- Ballast for an underwater drone that is trimmed for fresh water, the sea or an added accessory by putting pieces in or taking them out.
- Each change is worth about 100 g in water and is made with two pieces lying crosswise, so the drone stays level. One piece should weigh 45 to 55 g in water.
- Four equal pieces share one pocket, and each must fit any quarter.
- Pocket, from its centre: round-ended, 48.3 x 94.3 mm, 8.1 mm high between roof and cover.
- A round boss, up to 13.3 mm across, stands in the centre. Posts up to 7.9 mm across stand at x = ±15.7 and at y = ±30 mm.
- The pocket floods with sea water.
- 16,000 a year.

Two pieces must make about 100 g, and the room for one is a quarter of a low pocket. In 316 stainless a quarter plate 8 mm thick has 7.1 cm³, and 7.1 x (7.9 - 1.0) = 49 g in water. Aluminium would give only 12 g. Lead would be heavier than needed and is unpleasant to handle.

The plate is laser-cut and has no bends, so one outline serves all four places: turned round or turned over, it fits each quarter. Arcs clear the central boss and half of each neighbouring post. The gaps are about 0.3 mm at the posts and 0.4 mm between two plates, enough to drop them in by hand. At exactly 8 mm the plate leaves 0.1 mm under the roof, so the cover keeps the plates from rattling much. But hot-rolled 8 mm plate can be about 0.3 mm over, and would then hold the cover about 0.2 mm off its seat. So the drawing limits the thickness to 7.6 to 8.0 mm, with plate picked or ground to suit; the model shows the upper limit. At 7.6 mm a piece has up to 0.5 mm of play and still weighs 6.8 x (7.9 - 1.0) = 47 g in water. Tumbling takes off the burrs, and passivating protects the cut edges.

The model, in FreeCAD:

```python
"""Trim weight."""

import FreeCAD as App
import Part
from FreeCAD import Vector

BELLY = (48, 94)
BELLY_SCREWS = (15.7, 30)
BELLY_POST = 7.6
TRIM_T = 8  # limits 7.6 to 8.0: thicker plate would hold the cover off its seat
MOUNT_BOSS = 13

r = (BELLY[0] - 0.4) / 2
y = (BELLY[1] - 0.4) / 2 - r  # centre of the round end
slot = Part.Wire([
    Part.LineSegment(Vector(r, -y, 0), Vector(r, y, 0)).toShape(),
    Part.Arc(Vector(r, y, 0), Vector(0, y + r, 0), Vector(-r, y, 0)).toShape(),
    Part.LineSegment(Vector(-r, y, 0), Vector(-r, -y, 0)).toShape(),
    Part.Arc(Vector(-r, -y, 0), Vector(0, -y - r, 0), Vector(r, -y, 0)).toShape(),
])
part = Part.Face(slot).extrude(Vector(0, 0, TRIM_T))
part = part.common(Part.makeBox(BELLY[0], BELLY[1], TRIM_T, Vector(0.2, 0.2, 0)))

part = part.cut(Part.makeCylinder(MOUNT_BOSS / 2 + 0.5, TRIM_T))
for pos in (Vector(BELLY_SCREWS[0], 0, 0), Vector(0, BELLY_SCREWS[1], 0)):
    part = part.cut(Part.makeCylinder(BELLY_POST / 2 + 0.4, TRIM_T, pos))

result = part.removeSplitter()
Part.show(result)
```
